This arm carries the outer side of a walking robot's left knee; the driven arm is on the other side. Measure from the knee's axis in the leg's middle plane: X forward, Y outward, Z up along the straight shank.

A ball bearing, 15 x 24 x 5, sits on the knee drive from Y 28.5 to 33.5. Hold it radially, but never push it sideways. The shank offers a raised pad with its flat top at Y 30.5, 10 mm wide with round ends and standing free for 7 mm, centred on two M4 threads at X -18, Z -60 and X -4, Z -60.5. Below it an ankle crank swings between Y 26 and 33; at the end of the ankle's travel its edge comes to 7.4 mm from the axis of the front thread.

A cable clip is screwed to the arm's outside with an M3 screw at X 0, Z -30. The worst knee load, 130 N m over a 236 mm thigh, puts 550 N along the shank; assume all of it comes through this side. Make 200 a year.

The load runs almost straight from bearing to pad, so a flat plate will do. I mill it 7 mm thick from 7075, in two setups.

The bearing's seat is bored 24.02 mm, so the outer ring can slide. It is 5 mm deep from the inner face at Y 29, which leaves the ring 0.5 mm before the lip behind it. Assembly errors across the knee then end as float, not as thrust.

At the lower end a pocket 1.5 mm deep fits over the shank's pad with 0.05 mm of play across it. The pad takes the 550 N on its long side, on average 26 MPa over 14 x 1.5 mm. But the load passes 11 mm in front of the pad's middle, so it also tips the arm with 6 N m. If the pad takes that alone, its front end sees about 150 MPa, still far below the 500 MPa or so at which 7075 yields. That leaves the two M4 screws to clamp. Their heads sink into counterbores 2.4 mm deep. Round the front screw the arm ends in a 7 mm radius, which clears the ankle crank by 0.4 mm, so it must not grow there.

The eye is 76 mm across, with a shallow round recess outside. The clip gets an M3 thread through the plate. The outer edge has a 1.5 mm chamfer so that it doesn't catch on clothes or cables.

The part in CadQuery (millimetres):

```python
"""Left knee idler arm."""

import math
import cadquery as cq

CLEAR = {2.5: 2.9, 3: 3.4, 4: 4.5, 5: 5.5}
SEAT = {2.5: 5.2, 3: 6.4, 4: 8.2, 5: 10}  # counterbores
SLIP = 0.05
LEAD_IN = 0.3
EDGE = 1.5  # chamfer on the arms of the forks
LARGE = dict(length=58, idler=(15, 24, 5))
PILOT_DEPTH = 1.5
IDLER_STEP, IDLER_FLOAT, IDLER_PLAY = (2.5, 1), 0.5, 0.02  # the idler's outer ring slides in its arm, so a fork puts no thrust on it
KNEE_IDLER = 7
KNEE_IDLER_EYE = 38
KNEE_IDLER_SCREWS = ((-18, -60), (-4, -60.5))
KNEE_KEY = (5, 1.5)  # the shank's pad stands this deep in the idler arm
KNEE_CLIP = dict(at=(0, -30))  # keeps the harness outside the knee's fold


def fork_half(a):
    """Half the room between a fork's arms."""
    return (a["length"] + IDLER_STEP[1] + IDLER_FLOAT - PILOT_DEPTH) / 2


def outline(plane, *circles):
    """The closed band laid anticlockwise round circles (x, y, radius) on the workplane."""
    runs = []
    for (x0, y0, r0), (x1, y1, r1) in zip(circles, circles[1:] + circles[:1]):
        way = math.atan2(y1 - y0, x1 - x0)
        out = way - math.acos((r0 - r1) / math.hypot(x1 - x0, y1 - y0))
        c, s = math.cos(out), math.sin(out)
        runs.append(((x0 + r0 * c, y0 + r0 * s), (x1 + r1 * c, y1 + r1 * s)))
    band = plane.moveTo(*runs[0][0])
    for (_, end), (following, _) in zip(runs, runs[1:] + runs[:1]):
        band = band.lineTo(*end).tangentArcPoint(following, relative=False)
    return band.close()


KNEE_HALF = fork_half(LARGE)
inner = cq.Workplane("XZ", origin=(0, KNEE_HALF, 0))
outer = cq.Workplane("ZX", origin=(0, KNEE_HALF + KNEE_IDLER, 0))  # sketch x and y are Z and X

back, front = KNEE_IDLER_SCREWS
arm = (
    outline(inner, (0, 0, KNEE_IDLER_EYE), (*back, 7.5), (*front, 7))
    .extrude(-KNEE_IDLER)
    .faces(">Y")
    .edges()
    .chamfer(EDGE)
)

# The idler's seat with its lead-in
_, idler_d, idler_depth = LARGE["idler"]
arm = (
    arm.copyWorkplane(inner)
    .cboreHole(idler_d - 3, idler_d + IDLER_PLAY, idler_depth)
    .faces("<Y")
    .edges(cq.selectors.NearestToPointSelector((0, KNEE_HALF, 0)))
    .chamfer(LEAD_IN)
)

# The pocket for the shank's pad
key = outline(inner, *[(x, z, KNEE_KEY[0] + SLIP / 2) for x, z in KNEE_IDLER_SCREWS]).extrude(-KNEE_KEY[1])
arm = arm.cut(key)

# The clip's hole, the eye's recess and the screws
clip_x, clip_z = KNEE_CLIP["at"]
result = (
    arm.copyWorkplane(outer)
    .pushPoints([(clip_z, clip_x)])
    .hole(3)
    .copyWorkplane(outer)
    .circle(KNEE_IDLER_EYE / 2)
    .cutBlind(-0.8)
    .copyWorkplane(outer)
    .pushPoints([(z, x) for x, z in KNEE_IDLER_SCREWS])
    .cboreHole(CLEAR[4], SEAT[4], 2.4)
)
```
